- A seated user looks down into a display hood through its front. This part frames that view and carries an emergency stop at the user's right.
- Datum: x from the cabinet's back toward the user, y right from the middle, z from the floor, in mm.
- Hood floor's front flange: face x = 1353, z = 1181 to 1217, |y| up to 605. M6 nuts at y = ±190 and ±560, z = 1203.
- Side bands: outer faces y = ±692, ending at x = 1265. Above z = 1400 they reach x = 1276.
- Hood posts inside the bands: outer faces y = ±690, x = 1248 to 1278. This part's ends lie against them.
- Brow panel above: inner face x = 1358, lower edge z = 1369. Over |y| up to 470 that edge is turned in, to x = 1340, and passes between the uprights.
- View: at least 900 wide, from the flange's top up to the brow panel.
- Stop button: 22 mm barrel, 40 mm head, 45 deep behind the panel. It gets hit hard.
- Indoor clinic use, wiped daily; 25 a year.

The view divides the front into two uprights and a sill. One strip of 2 mm 5052 makes all three and both corners: laser-cut, rolled to a 77 mm radius at each side, and powder-coated grey. It ends at x = 1271, 6 mm from each side band.

The opening is 960 mm wide with 30 mm corners and is open at the top. These corners leave the 900 mm asked for right at the sill; corners of 60 mm would narrow it to 840 mm there, and it would reach 900 mm only 8 mm higher. The sill at z = 1217 is level with the floor's flange, so between the corners metal blocks no more of the view than the flange already does. The sill is only 39 mm high, but the flange backs it and four M6 screws hold it.

The uprights rise to z = 1395. There they reach 26 mm up behind the brow panel, which hides their ends, and stay 5 mm under the side bands' tabs.

The stop's 22.5 mm hole is at y = 550, z = 1275, on the flat between opening and corner. It stands 72 mm above the nearest screw, which keeps the lever of a blow short.

The model, in FreeCAD:

```python
"""Viewing surround. The grey front, rolled round both corners."""

import FreeCAD as App
import Part
from FreeCAD import Vector

X = Vector(1, 0, 0)
CLEAR = {3: 3.4, 4: 4.5, 5: 5.5, 6: 6.6, 8: 9}
SHEET = 2
HALF = 700  # half the hood's width, over its white outer panels
STEP = 8  # the grey panels lie this far inside the white ones
GREY = HALF - STEP
RIDGE_Z = 1703
HOOD_FRONT_X = 1360
HOOD_LOW_Z = 1178
BAND_END_X = 1265
BAND_GAP = 6
SURROUND_X, SURROUND_R, SURROUND_TOP_Z = 1355, 77, 1395
VIEW_HALF, SURROUND_SCREWS, SURROUND_SCREW_Z = 480, (-560, -190, 190, 560), 1203
TRAY_Z = 1181
TRAY_RIM = 36
STOP_AT = (550, 1275)
BUTTON_HOLE = 22.5


def rolled(x0, x1, half, radius):
    """A block as high as the surround, its two upright front edges rounded."""
    block = Part.makeBox(x1 - x0, 2 * half, SURROUND_TOP_Z - HOOD_LOW_Z, Vector(x0, -half, HOOD_LOW_Z))
    edges = [e for e in block.Edges if e.CenterOfMass.x > x1 - 0.01 and abs(e.CenterOfMass.y) > half - 0.01]
    return block.makeFillet(radius, edges)


def drill(d, points, way, depth):
    return [Part.makeCylinder(d / 2, depth, p, way) for p in points]


start, sill = BAND_END_X + BAND_GAP, TRAY_Z + TRAY_RIM
front = rolled(start, SURROUND_X, GREY, SURROUND_R)
front = front.cut(rolled(start, SURROUND_X - SHEET, GREY - SHEET, SURROUND_R - SHEET))

view = Part.makeBox(HOOD_FRONT_X - start, 2 * VIEW_HALF, RIDGE_Z - sill, Vector(start, -VIEW_HALF, sill))
view = view.makeFillet(30, [e for e in view.Edges if e.BoundBox.XLength > 1])  # the corners leave a view of 900 at the sill
front = front.cut(view)

holes = drill(CLEAR[6], [Vector(SURROUND_X, y, SURROUND_SCREW_Z) for y in SURROUND_SCREWS], -X, SHEET)
holes += drill(BUTTON_HOLE, [Vector(SURROUND_X, *STOP_AT)], -X, SHEET)
front = front.cut(holes)

result = front.removeSplitter()
Part.show(result)
```
